The folding arm of a pocket drone clicks into two positions. A spring pushes a pin out of the arm's root into V grooves in the fixed body; this is that pin.

Datum: fold axis x 0, pin pointing toward −x; mm.
- Grooves: 90° V, upright, apex 6.71 from the fold axis, floor flattened at 6.45. The open one lies 5° past the arm's stop, to press the arm against it.
- Window in the arm's root for the nose: 2.2 wide, 3.2 high, inner face at x −2.8.
- Eye for the tail: 1.9 across, x 4.4 to 5.6; end stop at x 7.4.
- Spring: 3 outside, 2 inside, 6 long as fitted between the pin and the eye's face at x 4.4; 2 to 11 N.
- Travel from the folded groove: 0.3 out, 1.5 in.
- It slides dry on ABS, thousands of times.
- Four per drone, 240,000 a year.

Acetal slides on ABS without grease and wears little, and it moulds well at this size. The nose is flat-sided, 2 mm wide and 3 mm high, with a rounded end of 1 mm radius. It touches the groove along an upright line instead of at a point, which spreads the spring's force, and its flat sides keep it from turning.

With that radius the nose rests on both flanks of the folded groove with its tip at 6.3 mm, 0.15 mm short of the groove's floor, so it centres without play. In the open groove, 5° past the stop, it bears on one flank only, with its tip at 5.9 mm, and presses the arm against the stop.

A collar 3.2 mm wide and 0.9 mm thick takes the spring and is too wide for the window, which ends the outward travel. The stem is 1.7 mm across, inside both spring and eye. Its end at x 5.9 leaves 1.5 mm to the stop. The mould parts along the axis, and the gate is on the collar, at one end of its 3.2 mm width, where its stub has room and is away from the working nose. On the tail a stub would catch in the eye or use up the travel to the stop.

The part in CadQuery (millimetres):

```python
"""Detent pin. It lies along the arm, with its origin on the pivot. The flat nose bears along a line."""

import cadquery as cq

DETENT_WIDE, DETENT_HIGH, DETENT_TIP, DETENT_TAIL, DETENT_STEM = 2, 3, -6.3, 5.9, 1.7
COLLAR_WIDE = 3.2
COLLAR_X = -2.5
COLLAR_THICK = 0.9

collar_end = COLLAR_X + COLLAR_THICK
nose = (
    cq.Workplane("XY", origin=((DETENT_TIP + collar_end) / 2, 0, 0))
    .slot2D(collar_end - DETENT_TIP, DETENT_WIDE)
    .extrude(DETENT_HIGH / 2, both=True)
    .faces("|Z")
    .edges()
    .chamfer(0.35)
)
collar = cq.Workplane("XY", origin=(collar_end - COLLAR_THICK / 2, 0, 0)).box(
    COLLAR_THICK, COLLAR_WIDE, DETENT_HIGH
)
stem = (
    cq.Workplane("YZ", origin=(collar_end, 0, 0))
    .circle(DETENT_STEM / 2)
    .extrude(DETENT_TAIL - collar_end)
    .faces(">X")
    .edges()
    .chamfer(0.2)
)

result = nose.union(collar).union(stem)
```
